The rear post of a serving robot needs a white outer cover that guests see and staff push against; the steel and aluminium inside carry the shelves. All sizes are in mm from the floor midway between the drive wheels. A black liner closes the post on the tray side: its edge lies 206 behind the datum, 176 wide, with its top at 1,045 and shoulders of radius 55, and its screw seats lie 235 behind, 40 to each side, at heights 372, 650 and 852, for screws driven from the tray side. Below, at 336, the cover continues the outline of the white deck surround, which sweeps into the post. An upright fills the middle, 40 wide, from 200 to 220 behind and up to 920. The base ends 255 behind, and the post may not overhang it. 1,500 robots are built a year.

Staff will lean on this cover, so I make it a deep, curved shell rather than a flat lid, in ABS with a wall of 3.4 mm at the back and about 3.2 mm in the slanting sides. It starts at the liner's edge, 176 mm wide, and narrows to about 120 mm at the back, 253.5 mm behind the datum. That keeps it inside the base, and the slanting sides let it leave the mould rearward.

No screw shows from outside. Six 7 mm bosses reach forward from the back wall to the liner's seats. Their 2.8 mm pilots are 14.5 mm deep and leave about 3 mm of skin, so the screws can't break through.

The lower edge leans 3 degrees, rising toward the rear. A level edge would rub along the mould's outer half; with the lean, that half draws off rearward and clears at once. The deck surround's edge rises the same way, so the cover would rub if it were pushed on straight forward: its slanting walls measure about 6 mm from front to back, over which the edge rises 0.3 mm, and they would catch the surround by about 0.1 mm. Brought in from behind and above, at 3 degrees, it keeps its gap all the way, and it comes off the same way. A gap of 0.2 mm remains at this seam.

The part in FreeCAD (millimetres):

```python
"""Post shell."""

import math

import FreeCAD as App
import Part
from FreeCAD import Vector

WALL = 3.4
GAP = 0.4  # seam between two mouldings
DRAFT = 1
BOSS_D, PILOT_D = 7, 2.8  # for 3.5 mm thread-forming screws
REAR_Y, REAR_R = 253.5, 1100  # the crowned rear of the post, in plan
LEDGE_Z = 246
SEAM_Z, SEAM_DRAFT = 336, 3  # column and post part from the deck surround here
POST_SPLIT = 206  # where white meets black: y on the post
REAR_TEE = [(256, 58, 120, LEDGE_Z, 1022, 36), (200, 92, 112, LEDGE_Z, 1049, 58), (0, 171, 34, LEDGE_Z, 1100, 80)]  # y, half width, sweep, ledge, top, shoulder
DECK_LEVEL, TRAY_PITCH = 281, 202  # height of the lowest light bar
SHELVES = [DECK_LEVEL + k * TRAY_PITCH for k in (1, 2, 3)]
SHELL_ROWS = (372, SHELVES[1] - 35, SHELVES[2] - 35)
REAR_SCREWS = [(s * 40, 235, z) for z in SHELL_ROWS for s in (1, -1)]


def tan(a):
    return math.tan(math.radians(a))


UP = Vector(0, 0, 1)
AFT = Vector(0, 1, 0)


def path(points, y):
    """Closed lines through points (x, z) at y; a third number rounds that corner."""
    corners, nodes, edges = [Vector(p[0], y, p[1]) for p in points], [], []
    for k, p in enumerate(corners):
        r = points[k][2] if len(points[k]) > 2 else 0
        if r:
            u = (corners[k - 1] - p).normalize()
            v = (corners[(k + 1) % len(corners)] - p).normalize()
            half = u.getAngle(v) / 2
            reach = r / math.tan(half)
            middle = p + (u + v).normalize() * (r / math.sin(half) - r)
            nodes.append((p + u * reach, middle, p + v * reach))
        else:
            nodes.append((p,))
    for k, node in enumerate(nodes):
        if len(node) == 3:
            edges.append(Part.Arc(*node).toShape())
        after = nodes[(k + 1) % len(nodes)][0]
        if (after - node[-1]).Length > 1e-6:
            edges.append(Part.LineSegment(node[-1], after).toShape())
    return Part.Wire(edges)


def both(half):
    return half + [(-p[0], *p[1:]) for p in reversed(half)]


def peg(at, way, length, d, draft):
    """A round bar from a point; with draft it widens along the way."""
    return Part.makeCone(d / 2, d / 2 + length * tan(draft), length, at, way)


def bosses(points, way, length, d=BOSS_D):
    return [peg(Vector(*p), way, length, d, DRAFT / 2) for p in points]


def pilots(points, way, depth, d=PILOT_D):
    return [peg(Vector(*p) - way, way, depth + 1, d, -DRAFT / 2) for p in points]


def tee(y, half, sweep, ledge, top, shoulder, inset=0.0):
    """Column or post seen from the front, sweeping out into the deck."""
    return path(both([(300, 180), (300, ledge - inset), (half - inset, ledge - inset, sweep + inset), (half - inset, top - inset, shoulder - inset)]), y)


def rear_tee(inset):
    return Part.makeLoft([tee(*row, inset) for row in REAR_TEE], True, False, False, 8)


def rear_body(inset=0.0):
    z0, z1 = SEAM_Z - 20, 1200
    crown = Part.makeCylinder(REAR_R - inset, z1 - z0, Vector(0, REAR_Y - REAR_R, z0), UP)
    return rear_tee(inset * 1.1).common(crown)


def above_seam(lift=0.0):
    """All above the deck surround and behind the split; the seam has draft."""
    seam = [(y, SEAM_Z + lift + (y - 240) * tan(SEAM_DRAFT)) for y in (POST_SPLIT, 340)]
    points = [Vector(-320, y, z) for y, z in [*seam, (340, 1300), (POST_SPLIT, 1300)]]
    return Part.Face(Part.makePolygon(points + points[:1])).extrude(Vector(640, 0, 0))


shell = rear_body().common(above_seam(GAP / 2))
shell = shell.cut(rear_body(WALL))
shell = shell.fuse(bosses(REAR_SCREWS, AFT, 16)).removeSplitter()  # the bosses end inside the wall
shell = shell.cut(pilots(REAR_SCREWS, AFT, 14.5))

result = shell
Part.show(result)
```
